A drop leaf on a table is propped by a telescopic stay. This part is the stay's lower half. Datum: the axis of its lower pin.

- A 6 mm pin joins it to a bracket on the column. The column's face is 22 mm from the pin's axis, and the stay leans out by up to 23 degrees. The bracket's foot, 2 mm thick, lies on that face behind the stay's lower end, which leaves 20 mm.
- The upper half, a steel bar of 28 x 12 mm, slides inside over 92 mm. Its end comes to within 10 mm of the pin's axis.
- With the leaf up, a 14 mm round button in the bar must snap out through the wide face away from the bracket, 116 mm above the pin, and lock the stay. A finger pushes it back in.
- With the leaf down, washers on the upper pin come to 218 mm above the datum.
- Thrust: about 410 N, carried by the button.
- Needed: 2,000 a year, in the same grey as the column.

A closed section guides the bar on all four sides and is sold as stock, so the sleeve is sawn steel box, 32 x 16 x 1.5 mm. Its bore of 29 x 13 mm leaves 0.5 mm round the bar for coating and free sliding.

It runs from 10 mm below the pin to 198 mm above. The short tail matters: with the stay leaning out, its corner reaches 18.6 mm from the pin's axis toward the column and passes the bracket's foot by about 1.4 mm. The upper end stays clear of the washers when the leaf is folded, and still overlaps the extended bar by 96 mm.

The button's hole is 14.5 mm wide and goes through one wall only. Thrust presses the button on its edge, and 410 N on 14 x 1.5 mm is 20 MPa, so the thin wall is enough. The pin's 6.2 mm hole goes through both walls. After drilling, the sleeve is deburred, so that the button does not catch, and powder coated.

The part in CadQuery (millimetres):

```python
"""Stay sleeve."""

import cadquery as cq

PIN_D = 6
PIN_PLAY = 0.2
STAY_END = 10
STAY_WALL = 1.5
SLEEVE_W = 32
SLEEVE_T = 16
SLEEVE_L = 208
SLEEVE_R = 2
CATCH_Z = 116
CATCH_HOLE = 14.5

bore = (
    cq.Workplane("XY", origin=(0, 0, -STAY_END))
    .rect(SLEEVE_W - 2 * STAY_WALL, SLEEVE_T - 2 * STAY_WALL)
    .extrude(SLEEVE_L)
    .edges("|Z")
    .fillet(SLEEVE_R - STAY_WALL)
)
pin_hole = cq.Workplane("XZ").circle((PIN_D + PIN_PLAY) / 2).extrude(SLEEVE_T, both=True)
catch_hole = (
    cq.Workplane("XZ", origin=(0, 0, CATCH_Z))
    .circle(CATCH_HOLE / 2)
    .extrude(SLEEVE_T)
)

sleeve = (
    cq.Workplane("XY", origin=(0, 0, -STAY_END))
    .rect(SLEEVE_W, SLEEVE_T)
    .extrude(SLEEVE_L)
    .edges("|Z")
    .fillet(SLEEVE_R)
    .cut(bore)
    .cut(pin_hole)
    .cut(catch_hole)
)

result = sleeve
```
